- Holds the servo that tilts a robot's head sideways, and the rear pivot of the same axis.
- Datum: the tilt axis, along y to the rear; z up.
- Servo: case 40.4 × 20 mm, reaching 26.7 mm behind the front mounting face at y = -7.4. Output on the axis, long end upward. Ear holes at x = ±5, z = -14.65 and 34.85, for M4.
- Rear pivot: a sleeve clamped by an M3 screw on the axis, against a face at y = 24.5.
- Below: a steel bracket with its top at z = -22 and M3 threads at x = -9.5 and 0.5, y = 1.5 and 16.
- A 6 mm cable sleeve is tied beneath that bracket at x = -6, y = 8. The tie passes through both pieces in two slots 8 mm apart.
- Loads: 2 N m servo stall about y. With the head blocked, 3.2 N m about x, which the horn and the rear pivot take 50 mm apart, 64 N each.
- 10 a year, indoors.

One U of 2 mm sheet holds both ends of the axis in line: a tall front wall for the servo, a short rear wall for the pivot and a base between them. It is laser cut and bent.

The front wall is 27 mm wide round a 20.5 mm window, which leaves two strips of 3.25 mm. At stall the ears push 2 / 0.0495 = 40 N sideways. Each strip takes 20 N over 40.9 mm, so its ends see about 409 N mm, or 116 MPa. The window's square corners can double that, beyond common aluminium sheet. I use cold-forming S355, zinc plated.

Steel also takes the M4 and M3 threads directly. The two lower M4 holes end only 1.35 mm from the bend, which would pull them oval if they were cut in the flat sheet. I leave these two out of the laser cut; they are drilled 3.3 mm and tapped after bending. The program makes them in a last step of their own, which the flat pattern leaves out. The inner face of the rear wall is at y = 22.5, 3.2 mm behind the servo's case. The base has clear holes for the lower bracket's screws and two slots for the cable tie.

CAD program (build123d, mm):

```python
"""Tilt servo holder. The origin lies on the tilt axis, 7.4 mm behind the front wall's mounting face."""

import math
from collections import namedtuple
from build123d import *

THICK = 2
M2, M25, M3, M4 = 2, 2.5, 3, 4  # tapped holes; M2 in 1.5 mm sheet is tightened to 0.1 N m
CLEAR = {M2: 2.4, M25: 2.9, M3: 3.4, M4: 4.5}
CLINCH_HOLE = 4.2
TIE_SLOT = (5, 2.4)
TIE_PITCH = 10
HARNESS_PITCH = 8
NOD = (56, 106)
NOD_TO_TILT, HOLDER_TOP = 42, 20
HORN_SIDE = 25  # the servo horn's face and the head's rear wall lie this far from the middle between them
HOLDER_HALF, HOLDER_NOSE = 13.5, 9.5
GIMBAL_SCREWS = [(x, y) for x in (-9.5, 0.5) for y in (1.5, 16)]
GIMBAL_TIE = (-6, 8)
BUSH_T = 1
IDLER_PLAY = 0.5
IDLER_SIDE = HORN_SIDE - BUSH_T - IDLER_PLAY
TILT_HORN_Y = 32
Servo = namedtuple("Servo", "length width ears ear_t holes hole up down near collar collar_h gear spline teeth spline_h screw horn_t horn_top disc circle")
STANDARD = Servo(40.4, 20, 54.5, 2.5, [(x, y) for x in (14.65, -34.85) for y in (-5, 5)], 4.4, 10, 26.7, 10.1, 13, 1.6, 10, 5.9, 25, 3.8, M3, 2.5, 16.6, 20, 14)
CLINCHED_EARS = [(x + math.copysign(0.2, x), y) for x, y in STANDARD.holes]  # clinch nuts keep their distance from the window


def grid(width, height=0, y=0):
    return sorted({(sx * width / 2, y + sy * height / 2) for sx in (-1, 1) for sy in (-1, 1)})


def outline(points, mode=Mode.ADD):
    """A polygon in the open sketch; a third number rounds that corner."""
    corners, runs = [Vector(*p[:2]) for p in points], []
    for k, (corner, point) in enumerate(zip(corners, points)):
        back, on = (corners[k - 1] - corner).normalized(), (corners[(k + 1) % len(corners)] - corner).normalized()
        r, half = (*point, 0)[2], math.acos(max(-1, min(1, back.dot(on)))) / 2
        runs.append([corner + back * (r / math.tan(half)), corner + (back + on).normalized() * (r / math.sin(half) - r), corner + on * (r / math.tan(half))] if r else [corner])
    edges = [Edge.make_three_point_arc(*run) for run in runs if len(run) == 3]
    edges += [Edge.make_line(a[-1], b[0]) for a, b in zip(runs, runs[1:] + runs[:1]) if (a[-1] - b[0]).length > 1e-6]
    face = Face(Wire(edges))
    add(face if face.normal_at().Z > 0 else -face, mode=mode)


def pierce(points, d):
    """Round holes in the open sketch."""
    with Locations(*points):
        Circle(d / 2, mode=Mode.SUBTRACT)


def fold(wall, a, b, angle, t, radius=None):
    """Bends the sheet along the edge a to b of a wall (sketched on that plane, t thick); the metal runs on to the left of a to b,
    and a positive angle folds it up. Gives the next wall's plane: origin at the middle of the edge, x along it, y away from it."""
    radius = radius or t
    start, end, up = wall.from_local_coords(a), wall.from_local_coords(b), wall.z_dir
    along = (end - start).normalized()
    centre = (start + end) / 2 + up * (t + radius if angle > 0 else -radius)
    hinge = along if angle > 0 else -along
    section = Face(Wire.make_polygon([start, end, end + up * t, start + up * t]))
    add(Solid.revolve(section, abs(angle), Axis(centre, hinge)))
    swing = lambda v: v.rotate(Axis((0, 0, 0), hinge), abs(angle))
    return Plane(centre + swing((start + end) / 2 - centre), x_dir=along, z_dir=swing(up))


def tie_slots(x, y, pitch=TIE_PITCH, mode=Mode.SUBTRACT):
    with Locations(*[(x + dx, y) for dx, _ in grid(pitch)]):
        SlotOverall(*TIE_SLOT, rotation=90, mode=mode)


def servo_window(servo, at, angle, hole, corner=0):
    """The window and ear holes of a servo whose output lies at that point and whose short end points along angle."""
    with Locations(Location((*at, 0), (0, 0, angle))):
        with Locations((servo.near - servo.length / 2, 0)):
            if corner:
                RectangleRounded(servo.length + 0.5, servo.width + 0.5, corner, mode=Mode.SUBTRACT)
            else:
                Rectangle(servo.length + 0.5, servo.width + 0.5, mode=Mode.SUBTRACT)
        pierce(CLINCHED_EARS if hole == CLINCH_HOLE else servo.holes, hole)


SERVO_FAR = -39.5
LOWER_EARS, UPPER_EARS = STANDARD.holes[:2], STANDARD.holes[2:]

ears, idler = TILT_HORN_Y + STANDARD.horn_top - NOD[0], TILT_HORN_Y + HORN_SIDE + IDLER_SIDE - NOD[0]
base, half = Plane.XY.offset(HOLDER_TOP - NOD_TO_TILT), HOLDER_HALF
front, back, root = ears + 2 * THICK, idler - 2 * THICK, HOLDER_TOP - NOD_TO_TILT + 2 * THICK
with BuildPart() as holder:
    with BuildSketch(base):
        outline([(-half, front), (half, front), (half, back), (-half, back)])
        pierce(GIMBAL_SCREWS, CLEAR[M3])
        tie_slots(*GIMBAL_TIE, HARNESS_PITCH)
    extrude(amount=THICK)
    fold(base, (half, front), (-half, front), 90, THICK)
    with BuildSketch(Plane.XZ.offset(-ears - THICK)):
        outline([(-half, root), (half, root), (half, -SERVO_FAR - 8, 2), (HOLDER_NOSE, -SERVO_FAR, 2), (-HOLDER_NOSE, -SERVO_FAR, 2), (-half, -SERVO_FAR - 8, 2)])
        servo_window(STANDARD._replace(holes=UPPER_EARS), (0, 0), -90, M4)
    extrude(amount=THICK)
    fold(base, (-half, back), (half, back), 90, THICK)
    with BuildSketch(Plane.XZ.offset(-idler)):
        outline([(-half, root), (half, root), (half, root + 5, 3), (7, 8, 6), (-7, 8, 6), (-half, root + 5, 3)])
        pierce([(0, 0)], M3)
    extrude(amount=THICK)
    # after bending: the lower ear holes, drilled 3.3 mm and tapped M4; the flat pattern is made without this step
    with BuildSketch(Plane.XZ.offset(-ears - THICK)):
        with Locations(*[(y, -x) for x, y in LOWER_EARS]):
            Circle(M4 / 2)
    extrude(amount=THICK, mode=Mode.SUBTRACT)

result = holder.part
```
